Wires for a robot's wrist run through the middle of a reducer whose hollow input shaft spins fast. They need a guard that turns with the forearm. Distances run forward from the reducer's output face.

- Wires: twelve of AWG 22 and two cables of 4 mm, braided together. They twist by ±180°.
- Input shaft: 29 mm bore, from −2 to −95 mm, up to 2,275 rpm. It must not touch the wires anywhere, its rear end included.
- Mounting: a steel ring that turns with the forearm, with a 27 mm bore, a front face at +14 mm and three M4 threads on a 39 mm circle.
- The guard goes in from the front.
- An accidental touch of the shaft must harm neither side.
- 0 to 45 °C, dry. 1,000 a year.

Wires rub on the inside and a shaft may touch the outside, so the material should slide well and be softer than steel: acetal. It is turned from rod.

The tube is 26.8 mm in diameter. It slips into the ring's 27 mm bore and keeps 1.1 mm from the spinning shaft. A 21 mm bore leaves a wall of 2.9 mm, stiff enough for a tube held at one end only, and gives the bundle room to twist.

It reaches back to −100 mm, 5 mm past the end of the shaft, so the wires leave it clear of the rotating edge. In front, a flange 49 mm wide and 4 mm thick lies on the ring's face and takes three M4 screws. As the flange is the widest place, the sleeve goes in from the front and comes out the same way.

CAD program (CadQuery, mm):

```python
"""J4 sleeve."""

import cadquery as cq

METRIC = {4: (0.7, 4.5, 7, 3, 8)}
LEAD_IN = 0.5
J4_SLEEVE = [(10.5, -100), (13.4, -100), (13.4, 14), (24.5, 14), (24.5, 18), (10.5, 18)]

section = J4_SLEEVE
_, hole, _, _, _ = METRIC[4]

# A half section with its square outside corners broken.
sleeve = (
    cq.Workplane("XZ")
    .polyline(section)
    .close()
    .revolve(360, (0, 0), (0, 1))
    .edges("%CIRCLE")
    .filter(lambda e: not 13 < e.radius() < 14 or e.Center().z < 0)
    .chamfer(LEAD_IN)
)

# J4 sleeve screw
result = (
    sleeve.faces(">Z")
    .workplane(origin=(0, 0, 18))
    .polarArray(39 / 2, 0, 360, 3)
    .hole(hole)
)
```
